Forty prosthetic hands a year need a first bone for the middle finger, from knuckle to middle joint, 29.5 mm between axes. Measure from the knuckle axis, y toward the palm.

- **Palm:** a recess 19.2 mm wide on the back of the hand, open to 13 mm behind the axis. Its floor, 3.75 mm from the axis, can bear load from 1.8 to 8.5 mm behind it. The open knuckle should be covered there. On the palm side the palm's end slopes 40° away from the joint's mid-plane.
- **Next bone:** 17.5 mm wide and deep at the joint, its back 7 mm from the axis. Its end face starts 0.25 mm past the joint's mid-plane, 1.2 mm to the back of the axis. From there it slopes 37° away from that plane on the palm side, and leans 20° toward the knuckle on the back.
- **Links:** elastic, web 1.2 × 13 mm through each axis, a 2.9 mm bead 5.4 mm inside this part, with 3.8 mm rings 3 mm either side of the middle. The knuckle's goes in from the little finger's side, the other from the thumb's.
- **Motion:** 80° at each end, from rest bends of 11° and 5°, never backward.
- **Line:** 0.7 mm nylon, 7.5 and 4.3 mm palm-side of the axes, up to 35 N.

Adjacent fingers leave 20 mm of width. A hooked bag puts 1.2 N on it.

The knuckle must close by 80°, yet when open neither gape nor bend backward. A hood on the back of the bone does both. As the finger closes, the hood swings out of the palm's recess and leaves it bare. It is 15.2 mm wide and reaches 10 mm behind the axis into the palm's recess. Its underside lies 3.8 mm from the axis, so with 0.05 mm of play it lands on the recess's floor and stops the finger.

At the far end a 5 mm wide pad in the seam does the same for the next bone. On the palm side both ends are cut as half wedges.

The bone is 18 mm wide at the knuckle, inside the 20 mm available. It is printed in PLA, standing on the far wedge face with the hood pointing up, so no support is needed. Grooved keyholes take the links' beads and rings, each open on the side that its link comes from. The line has a 2 mm channel, curved at its mouths over a 2.5 mm radius.

The model, in CadQuery:

```python
"""Middle proximal, as printed: it stands on its far wedge face, with z into the bone, x toward the thumb and y up that face toward the palm side.
The origin lies by the middle joint, 0.25 short of its axis and 1.2 to the back of it, and not on the knuckle axis."""

import math
import cadquery as cq

FIT = 0.2
LEAD_IN = 0.4
length, bends, girths = 29.5, (11, 5), (18, 17.5)
FINGER_SWINGS = (80, 80, 60)
BACK_DEPTH, BACK_FLAT = 7, 0.04  # from a hinge to the back of its digit; the depth of the flat there, as a share of the girth
SEAM, SEAM_LEAN = 0.5, 20  # each seam leans toward the wrist
SEAM_LIP, JAW_TIP = 0.7, 0.4  # seams and the keyholes' jaws end blunt
WEDGE_BEHIND = 1.2  # between two segments the wedge starts behind the link, so that both jaws of the keyhole end in the face that the segment is printed on
STOP_Y, STOP_W, STOP_RAMP, STOP_PLAY = (-3.6, -5.2), 5, 2, 0.05  # a pad in each seam, which the open joint is pressed against; it grows out of a ramp on the printer
BEAD_D = 3
BEAD_X = 5.4
WEB_T = 1.2
LINK_FREE = 3.6
KEYHOLE_MOUTH_D = 3.6
LINK_W, RING_Z, RING_GRIP, RING_R = 13, 3, 0.8, 0.5  # two rings on each bead snap into grooves, and keep it in its keyhole
BEAD_FLANK = 25  # each bead runs out into the back of the web, so that its keyhole has a sloping roof on the printer, and no hanging lip
HOOD_Y = 3.8
HOOD_BACK = 10
FINGER_LEVERS = (7.5, 4.3, 4)  # from each hinge to the taut tendon: the knuckle, which has the longest arm, gets the longest lever
CHANNEL_D, FAIRLEAD_R = 2, 2.5  # tendon channels, and the radius that the tendon runs over at each mouth
TENDON_D = 0.7  # nylon fishing line, 270 N: it stretches 0.3 mm a newton, and so is the spring between servo and grip
SIDES = (1, -1)


def between(rows, x):
    """The row at x, on curves that pass through the given rows and never overshoot them."""
    rates = [[(v - u) / (b[0] - a[0]) for u, v in zip(a, b)] for a, b in zip(rows, rows[1:])]
    slopes = [rates[0], *([2 * p * q / (p + q) if p * q > 0 else 0 for p, q in zip(a, b)] for a, b in zip(rates, rates[1:])), rates[-1]]
    k = min(max(sum(r[0] <= x for r in rows) - 1, 0), len(rows) - 2)
    h = rows[k + 1][0] - rows[k][0]
    t = (x - rows[k][0]) / h
    return [(1 + 2 * t) * (1 - t) ** 2 * a + t * (1 - t) ** 2 * h * p + t * t * (3 - 2 * t) * b + t * t * (t - 1) * h * q for a, b, p, q in zip(rows[k], rows[k + 1], slopes[k], slopes[k + 1])]


def steps(start, end, count):
    return [start + (end - start) * k / count for k in range(count + 1)]


def evenly(points, count):
    """Points at even steps along a line of points."""
    run = [0]
    for a, b in zip(points, points[1:]):
        run.append(run[-1] + (b - a).Length)
    spots = [(sum(r <= s for r in run) - 1, s) for s in steps(0, run[-1], count)[1:-1]]
    return [points[0], *(points[i] + (points[i + 1] - points[i]) * ((s - run[i]) / (run[i + 1] - run[i])) for i, s in spots), points[-1]]


def section(x, y0, y1, z0, z1, power):
    """A full oval across X, y0 to y1 wide, z0 to z1 high."""
    y, half, mid, edges = (y0 + y1) / 2, (y1 - y0) / 2, (z0 + z1) / 2, []
    for high in (z1 - mid, z0 - mid):
        fine = [cq.Vector(x, y + half * math.copysign(abs(math.cos(t)) ** (2 / power), math.cos(t)), mid + high * round(math.sin(t), 12) ** (2 / power)) for t in steps(0, math.pi, 120)]
        points = evenly(fine, 12)
        step = math.copysign((points[1] - points[0]).Length, high)
        edges.append(cq.Edge.makeSpline(points, tangents=[cq.Vector(0, 0, step), cq.Vector(0, 0, -step)], parameters=list(range(13)), scale=False))
    return cq.Wire.assembleEdges(edges)


def round_body(rows, count):
    """A loft through rows (x, y0, y1, z0, z1, fullness)."""
    return cq.Workplane(obj=cq.Solid.makeLoft([section(*between(rows, x)) for x in steps(rows[0][0], rows[-1][0], count)]))


def point(place, p):
    return cq.Vector(*(place * cq.Location(p)).toTuple()[0])


def wedge(k):
    """How far behind its hinge a wedge starts, the slope of its faces, which meet at their edges when the joint is shut, and the slope of its seam."""
    behind, depth = WEDGE_BEHIND if k else 0, girths[k] - BACK_DEPTH
    slope = math.tan(math.radians(FINGER_SWINGS[k] / 2)) * depth / (depth + behind)
    return behind, slope, math.tan(math.radians(SEAM_LEAN))


def keyhole(k, reach=16):
    """The link's seat: open to one side with a lead-in, with a floor to stop on, grooves for the rings, and round lips for the web to roll onto."""
    entry = 1 if k else -1  # the side from which a link is pushed in
    half, free, (behind, slope, _) = WEB_T / 2, LINK_FREE / 2, wedge(k)
    lip = free / math.tan(math.radians(max(FINGER_SWINGS) / 2)) - half
    x, y = free - lip * math.sin(math.radians(60)), half + lip / 2
    r, a = BEAD_D / 2, math.radians(BEAD_FLANK)
    floor = (0, 0, -entry * LINK_W / 2)
    tool = (
        cq.Workplane("XY", origin=floor)
        .moveTo(0, -half)
        .lineTo(BEAD_X - (r - half * math.cos(a)) / math.sin(a), -half)
        .lineTo(BEAD_X - r * math.sin(a), -r * math.cos(a))
        .threePointArc((BEAD_X + r, 0), (BEAD_X - math.sqrt(r**2 - half**2), half))
        .lineTo(free, half)
        .tangentArcPoint((x, y), relative=False)
        .lineTo(0, y)
        .close()
        .extrude(entry * (LINK_W / 2 + reach))
    )
    for z in SIDES:
        tool = tool.union(cq.Workplane(obj=cq.Solid.makeTorus((BEAD_D + RING_GRIP) / 2 - RING_R, RING_R + FIT / 2, cq.Vector(BEAD_X, 0, z * RING_Z), cq.Vector(0, 0, 1))))
    inward = cq.Vector(0, 0, entry)
    mouth = cq.Vector(BEAD_X, 0, entry * (LINK_W / 2 + FIT))
    tool = tool.union(cq.Workplane(obj=cq.Solid.makeCone((BEAD_D - FIT) / 2, KEYHOLE_MOUTH_D / 2, LEAD_IN, mouth, inward)))
    tool = tool.union(cq.Workplane(obj=cq.Solid.makeCylinder(KEYHOLE_MOUTH_D / 2, reach - LINK_W / 2, mouth + inward * LEAD_IN, inward)))
    tool = tool.mirror("YZ", union=True)
    if behind:
        jaws = (
            cq.Workplane("XY", origin=floor)
            .center(0, (WEB_T + JAW_TIP) / 2)
            .rect(SEAM + 2 * (half + JAW_TIP + behind) * slope, WEB_T + JAW_TIP)
            .extrude(entry * (LINK_W / 2 + reach))
        )
        tool = tool.union(jaws)
    return tool


def hinge_gap(k, side, depth=22, stop=False):
    """All that lies beyond a hinge's face: a seam on the back, and half the wedge that lets it close. side: 1 for the farther piece."""
    behind, slope, lean = wedge(k)
    edge = (side * (SEAM / 2 + (depth + behind) * slope), depth)
    lip = BACK_DEPTH - SEAM_LIP if behind else 15
    seam_x = side * SEAM / 2 + (behind - lip) * lean
    tool = (
        cq.Workplane("XY")
        .polyline([(seam_x, -16), (seam_x, -lip), (side * SEAM / 2, -behind), edge, (-side * 45, depth), (-side * 45, -16)])
        .close()
        .extrude(16, both=True)
    )
    if stop:
        pad = [((y + behind) * lean - SEAM, y) for y in (STOP_Y[0] + STOP_RAMP, STOP_Y[1])]
        pad += [((y + behind) * lean + SEAM / 2 - STOP_PLAY, y) for y in STOP_Y[::-1]]
        tool = tool.cut(cq.Workplane("XY").polyline(pad).close().extrude(STOP_W / 2, both=True))
    return tool


def hood(girth):
    """The round hood that covers a knuckle on the back of the hand."""
    return (
        cq.Workplane("XZ", origin=(0, -HOOD_Y, 0))
        .center(15 - HOOD_BACK, 0)
        .rect(30, girth - 2.8)
        .extrude(15)
        .edges("|Y")
        .fillet(girth / 2 - 2)
    )


def fairlead(k, side, radius=0, turn=0):
    """About a hinge: the centre of the round that the tendon runs over at a channel's mouth, or a point that far from it, turned toward the hinge."""
    behind, slope, _ = wedge(k)
    y = FINGER_LEVERS[k] + TENDON_D / 2 + FAIRLEAD_R
    return cq.Vector(side * ((y + behind) * slope - radius * math.sin(math.radians(turn))), y - radius * math.cos(math.radians(turn)), 0)


def channel(root, far):
    """A straight bore that curves toward the grip at its mouths."""
    radius = FAIRLEAD_R + CHANNEL_D / 2
    first, second = point(root, fairlead(0, 1)), point(far, fairlead(1, -1))
    aside = (second - first).cross(cq.Vector(0, 0, 1)).normalized() * radius
    start, end = first + aside, second + aside
    before, after = [[point(hinge, fairlead(k, side, radius, turn)) for turn in (40, FINGER_SWINGS[k] / 2 + 35)] for hinge, k, side in ((root, 0, 1), (far, 1, -1))]
    path = cq.Wire.assembleEdges([
        cq.Edge.makeThreePointArc(before[1], before[0], start),
        cq.Edge.makeLine(start, end),
        cq.Edge.makeThreePointArc(end, after[0], after[1]),
    ])
    along = (before[1] - first).cross(cq.Vector(0, 0, -1))
    return cq.Workplane(cq.Plane(before[1], cq.Vector(0, 0, 1), along)).circle(CHANNEL_D / 2).sweep(path)


def segment_foot(far):
    """The wedge face that the segment is printed on, at its far end, with z into the segment."""
    behind, slope, _ = wedge(1)
    return far * cq.Location(cq.Plane((-SEAM / 2, -behind, 0), (0, 0, 1), (-1, -slope, 0)))


def row(x, girth, waist=0):
    return (x, waist - BACK_DEPTH - BACK_FLAT * girth, girth - BACK_DEPTH, waist - girth / 2, girth / 2 - waist, 2.4)


# the places of the hinges at the segment's root and far end, in its own frame
root = cq.Location((0, 0, 0), (0, 0, 1), -bends[0] / 2)
far = cq.Location((length, 0, 0), (0, 0, 1), bends[1] / 2)

mean = (girths[0] + girths[1]) / 2
rows = [row(-HOOD_BACK - 1, girths[0]), row(2, girths[0])]
rows += [row(length / 2, mean, 0.4), row(length - 2, girths[1]), row(length + 3, girths[1])]
skin = round_body(rows, 9).intersect(cq.Workplane("XZ", origin=(0, -BACK_DEPTH, 0)).rect(200, 200).extrude(-60))  # the flat on its back
root_gap = hinge_gap(0, 1).cut(hood(girths[0]))

piece = (
    skin
    .cut(cq.Workplane(obj=root_gap.val().moved(root)))
    .cut(cq.Workplane(obj=keyhole(0).val().moved(root)))
    .cut(cq.Workplane(obj=hinge_gap(1, -1, stop=True).val().moved(far)))
    .cut(cq.Workplane(obj=keyhole(1).val().moved(far)))
    .cut(channel(root, far))
)

result = cq.Workplane(obj=piece.val().moved(segment_foot(far).inverse))
```
